A small servo needs a lid for its underside. It protects the circuit board and takes the heads of the four screws that clamp the whole case.

The housing above is 39.6 × 19.8 mm outside at the seam and 37.6 × 17.7 mm inside, with a rebate 0.5 mm wide for a locating lip. The rebate breaks off round the screws, beyond 15.8 and 5.9 mm from the centre, for 7.2 mm at the lead's grommet, and for 1.4 mm at each of four ribs, which come down the long walls to the seam in pairs: one pair at the middle, one 13.0 mm from it toward the end where the lead leaves. The screws are 2 mm, with heads 3.5 across and 1.3 high, at ±17.8 and ±7.9 mm from the centre. No head may stand below the lid's floor. The board hangs from the seam, 1.0 mm thick, and the parts under it need 2 mm. It is notched round the screws, to 15.5 and 5.6 mm from the centre. Its corners should be kept from sagging. At one end a soft lead grommet, 7.2 mm wide, has to be pressed up level with the seam.

The lid may reach 5 mm below the seam. Expect dust and damp. Volume is 100,000 a year.

Board and parts take 3.0 mm below the seam. A floor of 1.1 mm under 3.1 mm of room makes the lid 4.2 mm high, inside the 5 allowed.

The screw heads settle the corners. Each corner steps up by 1.5 mm, with a shallow recess of 0.2, so a 1.3 mm head ends 0.4 mm above the floor's level. That leaves 2.5 mm of solid plastic under each head to take the clamping force. Inside, the stepped corners form ledges 0.2 mm below the board, which back it without pinching it.

A lip 0.5 mm high and 0.4 thick enters the housing's rebate, to locate the lid and keep dust out. It stops at the screw bosses, at the housing's four ribs and at the grommet, where the flat rim does the pressing.

I mould it in PA6-GF30, which stays stiff under the screws. All walls draw one way, so the mould needs no slides.

The part in CadQuery (millimetres):

```python
"""Bottom cover, the way up it is used: its underside is at z = 0, the seam at z = 4.2, and the grommet at the +x end."""

from math import radians, tan
import cadquery as cq

case_w = 20.4
corner_r = 1.0
lower_seam = 4.2
edge_r = 0.3
small_r = 0.5
steep_draft = 5
wall = 1.1
gap = 0.1
cover_l, cover_w, cover_draft = 40.0, 20.2, 1
step_h, step_x, step_y, step_r = 1.5, 15.7, 5.7, 2.0  # the corners step up for the screw heads
cover_floor, cover_lip, cover_lip_h, ledge_w, head_sink = 1.1, 0.4, 0.5, 1.0, 0.2
bay_l, bay_w = 37.6, 17.7  # the room inside, at the lower seam
board_peg_x = 0.0
board_ribs, board_rib_t = ((board_peg_x, 1.5), (13.0, 1.1)), 1.4  # the housing's ribs, at which the lip stops: each pair's x and how far it stands out
screw_x, screw_y = 17.8, 7.9
screw_head_d = 3.5
screw_clear = 2.2
screw_boss_r = 2.0
board_t = 1.0
notch_w = 5.6
relief_rim = 0.8
screw_places = [(sx * screw_x, sy * screw_y) for sx in (-1, 1) for sy in (-1, 1)]
wall_in_x = bay_l / 2


def block(length, width, radius, z0, z1, at=(0, 0), taper=0.0):
    """A rounded block that has its size at z0 and narrows toward z1."""
    inset = abs(z1 - z0) * tan(radians(taper))
    start = cq.Sketch().rect(length, width).vertices().fillet(radius)
    end = cq.Sketch().rect(length - 2 * inset, width - 2 * inset).vertices().fillet(radius - inset)
    return (
        cq.Workplane("XY", origin=(*at, z0))
        .placeSketch(start, end.moved(cq.Location(cq.Vector(0, 0, z1 - z0))))
        .loft(ruled=True)
    )


def corner_blocks(x, y, radius, z0, z1, taper=0.0):
    """Four blocks that reach in from the corners of the case as far as x and y."""
    size = 8
    corner = block(size, size, radius, z0, z1, taper=taper).val()
    return (
        cq.Workplane("XY")
        .rarray(2 * x + size, 2 * y + size, 2, 2)
        .eachpoint(lambda loc: corner.moved(loc))
    )


def screw_bosses(z0, z1, more=0.0, taper=0.0):
    """The corners round the case screws, to be kept out of a room."""
    r = screw_boss_r + more
    return corner_blocks(screw_x - r, screw_y - r, r, z0, z1, taper)


# The cover's lip between the corner bosses
lip_top, ends = lower_seam + cover_lip_h, 2 * gap
lip = (
    block(bay_l + 2 * cover_lip, bay_w + 2 * cover_lip, small_r, lower_seam, lip_top, taper=steep_draft)
    .cut(block(bay_l, bay_w, small_r, lower_seam, lip_top))
    .cut(screw_bosses(lower_seam, lip_top, more=ends))
)
for x, _ in board_ribs:
    lip = lip.cut(block(board_rib_t + 2 * ends, 2 * case_w, gap, lower_seam, lip_top, (x, 0)))
lip = lip.cut(
    block(2 * wall + 2 * cover_lip, notch_w + 2 * (relief_rim + ends), gap, lower_seam, lip_top, (wall_in_x, 0))
)

ledge_z = lower_seam - board_t - 2 * gap
room = (
    block(bay_l, bay_w, small_r, lower_seam, cover_floor, taper=cover_draft)
    .cut(corner_blocks(step_x - ledge_w, step_y - ledge_w, step_r + ledge_w, cover_floor, ledge_z, cover_draft))
    .cut(screw_bosses(ledge_z, lower_seam, taper=cover_draft))
)

# A screw hole: the seat for the head, then the clearance bore with its flared mouth
head_r, clear_r, seat_z = screw_head_d / 2 + gap, screw_clear / 2, step_h + head_sink
screw_hole = (
    cq.Workplane("XZ")
    .polyline([
        (0, step_h),
        (head_r, step_h),
        (head_r, seat_z),
        (clear_r + gap, seat_z),
        (clear_r, seat_z + gap),
        (clear_r, lower_seam),
        (0, lower_seam),
    ])
    .close()
    .revolve(360, (0, 0, 0), (0, 1, 0))
    .val()
)
screw_holes = cq.Workplane("XY").pushPoints(screw_places).eachpoint(lambda loc: screw_hole.moved(loc))


def is_outer_riser(edge):
    """The upright edges where the corner steps meet the outside of the shell."""
    c = edge.Center()
    return abs(c.z - step_h / 2) < gap and (abs(c.x) > cover_l / 2 - edge_r or abs(c.y) > cover_w / 2 - edge_r)


# Shell with its stepped corners
cover = (
    block(cover_l, cover_w, corner_r, lower_seam, 0, taper=cover_draft)
    .cut(corner_blocks(step_x, step_y, step_r, 0, step_h, steep_draft))
    .edges().filter(is_outer_riser).fillet(small_r)
    .faces("<Z").edges().fillet(edge_r)
)

# Room with the ledges that back the board, lip and screw holes
cover = cover.cut(room).union(lip).cut(screw_holes)

result = cover
```
